- Upright at the handwheel end of a concrete mixer. It carries one tilt pivot of the drum's yoke and the guides of the lock rod.
- Heights are from the ground. It stands on a foot 30 mm wide, whose top is at 40 mm. Its own top, at 738 mm, takes the pivot's seat; the pivot axis is at 765 mm. A crossbar meets its inner face from 95 to 135 mm.
- Its outer face lies 24 mm from the lock rod's axis. The yoke's end swings past 42 mm inside that face.
- Loads: 1,500 N down. Fore and aft, 4,300 N at the pivot, returned as 4,700 N at 689 mm and 400 N the other way at 563 mm.
- Outdoors, with wet cement.
- 1,500 a year.

The fore-and-aft forces govern. The moment peaks at the upper guide, 4,300 N × 76 mm = 327 N m, and is still about 280 N m further down.

I take stock rectangular tube, 40 × 30 × 2 mm in S235, with the 40 mm side fore and aft. Its section modulus that way is about 2,750 mm³, which gives some 120 MPa, half the yield stress. The 1,500 N down adds only about 6 MPa. The rod stands 39 mm from the post's middle, so the upper guide also twists the post with 4,700 N × 39 mm = 183 N m, or 43 MPa of shear.

The 30 mm side lies across the machine. It matches the foot's width and leaves 12 mm to the swinging yoke. A deeper tube that way would close this gap further.

The length is 738 − 40 = 698 mm, with both ends sawn square, so that the post stands flat on the foot and gives the pivot's seat a level end. Crossbar and guides butt against its flat faces and are welded there, so it needs no holes or copes. It is painted after welding.

The model, in OpenSCAD:

```openscad
// Long post. Its z runs up from the foot's top, 40 mm above the ground; AXIS_Z and POST_TOP are heights from the ground.

$fn = 96;

TUBE_W = 30;
TUBE_H = 40;
TUBE_WALL = 2;
PIPE_D = 42;
PLATE = 6;
AXIS_Z = 765;
POST_TOP = AXIS_Z - PIPE_D / 2 - PLATE;

module rounded_rect(w, h, r) {
    offset(r) offset(delta = -r) square([w, h], center = true);
}

module box_tube(w, h, wall, start, end) {
    translate([0, 0, start])
        linear_extrude(end - start)
            difference() {
                rounded_rect(w, h, 2 * wall);
                rounded_rect(w - 2 * wall, h - 2 * wall, wall);
            }
}

length = POST_TOP - TUBE_H;

box_tube(TUBE_W, TUBE_H, TUBE_WALL, 0, length);
```
